The post of a free-standing weight rack carries six plate pegs, three to the front and three to the rear. Heights are from its foot, which stands on a cross member.

- Plates on its front and rear faces tie it down with M10 through bolts at 13 and 60.
- Peg flanges, 40 wide and 90 high, sit on both faces, centred at 213, 563 and 873, with M10 through bolts 33 above and below each centre.
- A bar holder slides down over the top and is held by an M10 bolt at 773. Its opening is 41 wide and 40.8 deep.
- A plug 8 deep closes the top and must clear the highest bolt.
- The bolts squeeze the post with up to 10 kN each.
- Worst load: three front pegs full, 1.47 kN down and 178 N m at the foot. No yielding at 1.5 times.
- At most 2.5 kg and 1,040 long. 20,000 a year; damp rooms.

Flanges 40 wide and the holder's opening point to 40 mm square tube. With a 2 mm wall it weighs 2.2 kg; 3 mm would exceed the limit.

The worst section is a bolt hole near the foot. There the tube keeps about 2,840 mm³ and 259 mm², so 178 N m gives 62.7 MPa and 1.47 kN another 5.7: 68 together, or 103 at 1.5 times. S235 would carry that, but the bolts squeeze hollow walls with no sleeve inside, and the higher yield of S355 resists denting.

It is 925 long: the highest bolt's edge is at 911 and the plug ends at 917, which leaves 6 between them.

All nine holes are 10.5 and run from front to rear, so the sawn tube lies one way in one drilling jig. The close holes limit how far the post can lean if a joint slips. Nothing else is cut out of it. It is powder coated.

The model, in FreeCAD:

```python
"""Upright, with its foot at z = 0.

PEG_LEVELS and HOLDER_Z are heights from the floor, 52 below the foot; STEM_BOLTS are from the axis of the cross member, 20 below it.
"""

import FreeCAD as App
import Part
from FreeCAD import Vector

TUBE = 40
WALL = 2
TUBE_R = 2  # stock tube has round corners, and rounder ones with a thicker wall
HALF = TUBE / 2
HOLE = 10.5  # ISO 273 fine: the shanks stop the upright leaning once a joint slips
FLANGE_PITCH = 66
BASE_Z = 32  # floor to the axis of the cross member
BASE_TOP = BASE_Z + HALF
STEM_BOLTS = (33, 80)
UPRIGHT_L = 925
PEG_LEVELS = (265, 615, 925)
HOLDER_Z = 825
PEG_BOLTS = [level + side * FLANGE_PITCH / 2 for level in PEG_LEVELS for side in (-1, 1)]
UPRIGHT_HOLES = [BASE_Z + z for z in STEM_BOLTS] + PEG_BOLTS + [HOLDER_Z]


def square_tube(length, wall=WALL):
    """A length of tube, centred on the XY plane and square to it."""
    outer = Part.makeBox(TUBE, TUBE, length, Vector(-HALF, -HALF, -length / 2))
    corners = [e for e in outer.Edges if abs(e.tangentAt(e.FirstParameter).z) > 0.5]
    outer = outer.makeFillet(TUBE_R, corners)
    bore = TUBE - 2 * wall
    inner = Part.makeBox(bore, bore, length + 2, Vector(-bore / 2, -bore / 2, -length / 2 - 1))
    return outer.cut(inner)


tube = square_tube(UPRIGHT_L).translated(Vector(0, 0, UPRIGHT_L / 2))
holes = [
    Part.makeCylinder(HOLE / 2, 2 * TUBE, Vector(0, -TUBE, z - BASE_TOP), Vector(0, 1, 0))
    for z in UPRIGHT_HOLES
]

result = tube.cut(holes)
Part.show(result)
```
